- Function: drive the outermost of three concentric shafts in a robot's forearm, and support the shaft inside it.
- Datum: the rear face of the 6809 bearing that carries the outer shaft. All distances run rearward from it.
- Outer shaft: tube, ground to Ø45.01, ending at 13 mm.
- Inner shaft: Ø25, turning at a different speed, in a 6805 bearing (outside 37, width 7) at 20 to 27 mm. Its oil seal, 25 × 35 × 5, lies at 14.5 to 19.5 mm.
- Pinion: 36 teeth, module 1.5, 20°, axis 63 mm away, teeth at 16 to 28 mm.
- The housing has a lip of bore 55 from 0 to 3 mm.
- 9.6 N m at peak, 4,400 rpm, in oil.
- The shaft is never taken out of the wheel in service.
- 200 pieces a year.

One piece has to be gear, hub, bearing housing and seal housing within 27 mm. The 63 mm centre distance gives 2 × 63 / 1.5 − 36 = 48 teeth. They sit at the rear, 10 mm wide, directly round the inner shaft's bearing.

From the rear the bore steps through a 37.02 mm pocket for the bearing, a 35 mm seal seat, a thin 31 mm ledge, and a 44.96 mm seat for the tube. The pocket has 0.02 mm of play for retaining compound: both bearing rings turn, and a press fit on both would take the bearing's clearance.

The tube's 0.05 mm interference over 13 mm holds an estimated 65 N m against 9.6, so no key disturbs the balance. The front nose is Ø49. It clears the housing's lip by 3 mm and touches only the bearing's inner ring.

At 16.6 m/s on the pitch line the teeth must be accurate: 16MnCr5, hobbed, case-hardened, with bores and flanks ground.

CAD program (CadQuery, mm):

```python
"""J4 wheel. z = 0 is its rear face, 27 behind the brief's datum, and z runs forward: the brief's distances are 27 - z.
J4_BEARING_AT and J4_WHEEL_AT count forward from the elbow's axis."""

import math
import cadquery as cq

LEAD = 0.5  # chamfer at seats and spigots
PRESS = {45: 0.05, 25: 0.035, 15: 0.025}  # interference on the long shafts, by diameter; shaft and hub are both ground
BEARING_FIT = 0.01  # mean interference of a ring that turns with its seat: k5 on a shaft
BOND = 0.02  # least play of a seat that retaining compound fills


def chamfered(points):
    """The corners of a turned outline of (diameter, z) or (diameter, z, chamfer), as (radius, z)."""
    corners, out = [cq.Vector(p[0] / 2, p[1]) for p in points], []
    for k, point in enumerate(points):
        here, sides = corners[k], (corners[k - 1], corners[(k + 1) % len(points)])
        out += [here + (side - here).normalized() * point[2] for side in sides] if len(point) > 2 else [here]
    return [(p.x, p.y) for p in out]


def journal(d):
    return round(d + BEARING_FIT, 3)


def ring_bore(d):
    """A thin bearing whose rings both turn is tight on its shaft only, or it would lose its play; its outer ring is bonded."""
    return round(d + BOND, 3)


def hub_bore(d):
    return round(journal(d) - PRESS[d], 3)


class Gear:
    def __init__(self, module, teeth, z0=0, z1=0):
        self.module = module
        self.teeth = teeth
        self.z0 = z0  # where the teeth begin and end along the piece
        self.z1 = z1

    @property
    def tip(self):
        return self.module * (self.teeth + 2)


BACKLASH = 0.08  # thinning of each tooth
PRESSURE_ANGLE = 20


def flank(module, teeth):
    """One side of an involute tooth, root to tip, as (radius, angle from the tooth's middle)."""
    pitch, angle = module * teeth / 2, math.radians(PRESSURE_ANGLE)
    base, root, tip = pitch * math.cos(angle), pitch - 1.25 * module, pitch + module
    roll = lambda r: math.acos(min(1, base / r))
    half = lambda r: (math.pi * module / 2 - BACKLASH) / (2 * pitch) + math.tan(angle) - angle - math.tan(roll(r)) + roll(r)
    return [(r, half(r)) for r in (root + (tip - root) * k / 5 for k in range(6))]


def toothed(gear):
    """A spur gear's outline, with a tooth on +x."""
    side, step = flank(gear.module, gear.teeth), 2 * math.pi / gear.teeth
    at = lambda r, a: (r * math.cos(a), r * math.sin(a))
    sketch = cq.Workplane("XY", origin=(0, 0, gear.z0)).moveTo(*at(side[0][0], -side[0][1]))
    for k in range(gear.teeth):
        rise, fall = [at(r, k * step - a) for r, a in side], [at(r, k * step + a) for r, a in side[::-1]]
        if k:
            sketch = sketch.lineTo(*rise[0])
        sketch = (
            sketch.spline(rise[1:], includeCurrent=True)
            .threePointArc(at(side[-1][0], k * step), fall[0])
            .spline(fall[1:], includeCurrent=True)
        )
    return sketch.close()


def gaps(gear):
    """The gaps to cut into a blank of the gear's tip diameter."""
    length = gear.z1 - gear.z0
    ring = cq.Workplane("XY", origin=(0, 0, gear.z0)).circle(gear.tip / 2 + 2).extrude(length)
    return ring.cut(toothed(gear).extrude(length))


J4_BEARING_AT = 145
J4_WHEEL = Gear(1.5, 48, 0, 10)
J4_WHEEL_AT = 118
J4_WHEEL_LENGTH = J4_BEARING_AT - J4_WHEEL_AT
J4_SEAL_FLOOR = 12.5
SEAL_LEDGE = 1.5
J4_SHAFT_D = 45
J4_BLANK = [
    (ring_bore(37), 0, LEAD),
    (J4_WHEEL.tip, 0, 0.3),
    (J4_WHEEL.tip, J4_WHEEL.z1, 0.3),
    (54, J4_WHEEL.z1),
    (54, 20, LEAD),
    (49, 20),
    (49, J4_WHEEL_LENGTH),
    (hub_bore(J4_SHAFT_D), J4_WHEEL_LENGTH, LEAD),
    (hub_bore(J4_SHAFT_D), J4_SEAL_FLOOR + SEAL_LEDGE),
    (31, J4_SEAL_FLOOR + SEAL_LEDGE),
    (31, J4_SEAL_FLOOR),
    (35, J4_SEAL_FLOOR),
    (35, 7, 0.3),
    (ring_bore(37), 7),
]

wheel = (
    cq.Workplane("XZ")
    .polyline(chamfered(J4_BLANK))
    .close()
    .revolve(360, (0, 0), (0, 1))
    .cut(gaps(J4_WHEEL))
)

result = wheel
```
